This piece joins an electric gripper to a robot's tool flange. Take the centre of the flange's face as datum, with z toward the gripper. The flange is 63 mm across, with a 31.5 mm H7 recess 6 mm deep, four M6 threads on a 50 mm circle at 45° to the x axis, and a 6 mm pin at y = -25 mm. The gripper's body is a tube of 55 × 29 mm whose open end has a 48.6 × 18.1 mm mouth, 8.5 mm deep, with 3.5 mm corners. An M3 countersunk screw enters each narrow side, 4.5 mm from that end. Plugs and wires fill the middle 35 mm of the mouth. A knock puts 100 N sideways on the fingertips, 102 mm from the body's open end. 1,500 a year, for indoor rental use.

Two fixed patterns meet here, and the screws in the narrow sides let the gripper come off without touching the robot's flange. The part is turned from 6061 bar, then milled and drilled.

A spigot of 31.46 mm, 5 mm long, centres it in the 6 mm recess without bottoming, and a 6.02 mm hole takes the pin. The disc is 63 mm across and 4 mm thick. M6 countersinks of 13.6 mm need 3.5 mm of that, so the heads lie flush under the body. They break out of the rim by 0.3 mm, which does no harm.

Toward the gripper stands a tongue of 48.5 × 18 × 8 mm, 0.1 mm smaller than the mouth. Its middle 36 mm is milled away for plugs and wires, which leaves two lugs 6.25 mm thick, each tapped M3 right through.

The knock makes 100 × 0.102 = 10.2 N m. Tipping over the body's long edge, 14.5 mm from the middle, it loads each screw with 350 N, about 70 MPa in shear.

The part in FreeCAD (millimetres):

```python
"""Gripper adapter."""

import math
import FreeCAD as App
import Part
from FreeCAD import Vector


def polar(radius, *angles):
    return [Vector(radius * math.cos(math.radians(a)), radius * math.sin(math.radians(a)), 0) for a in angles]


def around(diameter, count, first=0):
    return polar(diameter / 2, *(first + 360 * k / count for k in range(count)))


CLEAR = {1.6: 1.8, 2: 2.4, 2.5: 2.9, 3: 3.4, 4: 4.5, 6: 6.6}
PILOT_PLAY = 0.04
LEAD_IN = 0.5
TOOL_FLANGE = 63
TOOL_RECESS = 31.5
TOOL_THREADS = around(50, 4, 45)
TOOL_PIN = polar(25, 270)
ADAPTER = 4
SPIGOT = 5
TONGUE = (48.5, 18, 8)
TONGUE_GAP = 36
TONGUE_CORNER = 3.5
SIDE_SCREW_Z = 4.5


def turned(profile):
    """Revolves a closed profile of (diameter, z) about Z."""
    points = [Vector(d / 2, 0, z) for d, z in profile]
    face = Part.Face(Part.makePolygon(points + points[:1]))
    return face.revolve(Vector(0, 0, 0), Vector(0, 0, 1), 360)


ADAPTER_OUTSIDE = [(TOOL_RECESS - 1, -SPIGOT), (TOOL_RECESS - PILOT_PLAY, LEAD_IN - SPIGOT), (TOOL_RECESS - PILOT_PLAY, 0), (TOOL_FLANGE - 0.6, 0), (TOOL_FLANGE, 0.3), (TOOL_FLANGE, ADAPTER)]

adapter = turned([(0, -SPIGOT), *ADAPTER_OUTSIDE, (0, ADAPTER)])

# Tongue, parted by the gap into two lugs
tongue = Part.makeBox(*TONGUE, Vector(-TONGUE[0] / 2, -TONGUE[1] / 2, ADAPTER))
upright = [e for e in tongue.Edges if e.BoundBox.ZLength > TONGUE[2] / 2]
tongue = tongue.makeFillet(TONGUE_CORNER, upright)
gap = Part.makeBox(TONGUE_GAP, 2 * TONGUE[1], TONGUE[2] + 2, Vector(-TONGUE_GAP / 2, -TONGUE[1], ADAPTER - 1))
adapter = adapter.fuse(tongue.cut(gap)).removeSplitter()

# Countersunk screw holes
sink = 13.6 / 2
for spot in TOOL_THREADS:
    adapter = adapter.cut(Part.makeCylinder(CLEAR[6] / 2, ADAPTER + 1, spot + Vector(0, 0, -0.5)))
    adapter = adapter.cut(Part.makeCone(0, sink, sink, spot + Vector(0, 0, ADAPTER - sink)))

# Reamed pin hole
for spot in TOOL_PIN:
    adapter = adapter.cut(Part.makeCylinder(6.02 / 2, ADAPTER + 1, spot + Vector(0, 0, -0.5)))

# M3 side screws, through both lugs
side_screws = Part.makeCylinder(3 / 2, TONGUE[0] + 2, Vector(-TONGUE[0] / 2 - 1, 0, ADAPTER + SIDE_SCREW_Z), Vector(1, 0, 0))
adapter = adapter.cut(side_screws)

result = adapter
Part.show(result)
```
